- Closes the opening in a vehicle's tail through which a thruster swings out on an arm. It rides on that arm.
- Datum: the tail's forward face (x runs aft), the hull's axis (z runs outward through the belly) and the centre line (y).
- Hull line: straight at z = 850 to x = 100, then closing in on a 6,000 mm radius. The skin round the opening is 12 mm thick.
- Opening: x = 76 to 970, y = ±180, edges square to the skin.
- The arm turns 90 degrees about a cross axis at x = 230, z = 715. The aft end swings outward.
- The arm has two bars, 40 mm wide, at x = 330 and 620. Their faces lie 12 mm under the hull line, with M8 threads at y = ±120.
- Sea water; 8 knots shut, 3 knots open.
- 3 a year.

The hatch must lie flush when shut and clear the opening's lip as it swings. The bars sit 12 mm under the hull line, so 12 mm sheet is flush without packing. ABS weighs almost nothing in water, and three a year need only a simple form to bend it over hot.

It is 880 mm long round the curve and 354 mm wide, which leaves 3 mm at the sides and the aft end. The forward gap is 14 mm, because that edge dips inward. Its outer corner turns on a radius of √(140² + 135²) = 194 mm, and passes the lip's inner edge with about 3 mm to spare.

Four countersunk M8 screws hold it to the bars. The aft end stands 347 mm beyond the last bar's middle, so flutter at 8 knots has to be tested.

The model, in CadQuery:

```python
"""Tail hatch."""

from math import asin, cos, degrees, sin
import cadquery as cq

HALF = 850
SKIN = 12
PARALLEL = 100  # nose and tail run straight this far
TAIL_RADIUS = 6000
WINDOW_HALF = 180
HATCH = (90, 967)
HATCH_BARS, HATCH_SCREW_Y = (330, 620), 120
CLEARANCE = {3: 3.4, 5: 5.5, 6: 6.6, 8: 9, 10: 11, 12: 13.5, 16: 17.5}


def spot(slope, inset=0):
    """The point of the tail's arc where it has this slope, inset under it."""
    r = TAIL_RADIUS - inset
    return PARALLEL + r * sin(slope), HALF - TAIL_RADIUS + r * cos(slope)


def countersink(depth=SKIN + 2):
    """For M8 screws to ISO 10642."""
    r = CLEARANCE[8] / 2
    return (
        cq.Workplane("XZ")
        .polyline([(0, -depth), (r, -depth), (r, -4.5), (10, 1), (0, 1)])
        .close()
        .revolve(360, (0, 0), (0, 1))
    )


# Bent sheet that follows the contour, its edges square to the surface
end = asin((HATCH[1] - PARALLEL) / TAIL_RADIUS)
panel = (
    cq.Workplane("XZ")
    .moveTo(HATCH[0], HALF)
    .lineTo(PARALLEL, HALF)
    .threePointArc(spot(end / 2), spot(end))
    .lineTo(*spot(end, SKIN))
    .threePointArc(spot(end / 2, SKIN), (PARALLEL, HALF - SKIN))
    .lineTo(HATCH[0], HALF - SKIN)
    .close()
    .extrude(WINDOW_HALF - 3, both=True)
)

# The screws stand square to the skin, over the bars' stations on its inside
for bar in HATCH_BARS:
    slope = asin((bar - PARALLEL) / (TAIL_RADIUS - SKIN))
    x, z = spot(slope)
    cutter = countersink().rotate((0, 0, 0), (0, 1, 0), degrees(slope))
    for y in (-HATCH_SCREW_Y, HATCH_SCREW_Y):
        panel = panel.cut(cutter.translate((x, y, z)))

result = panel
```
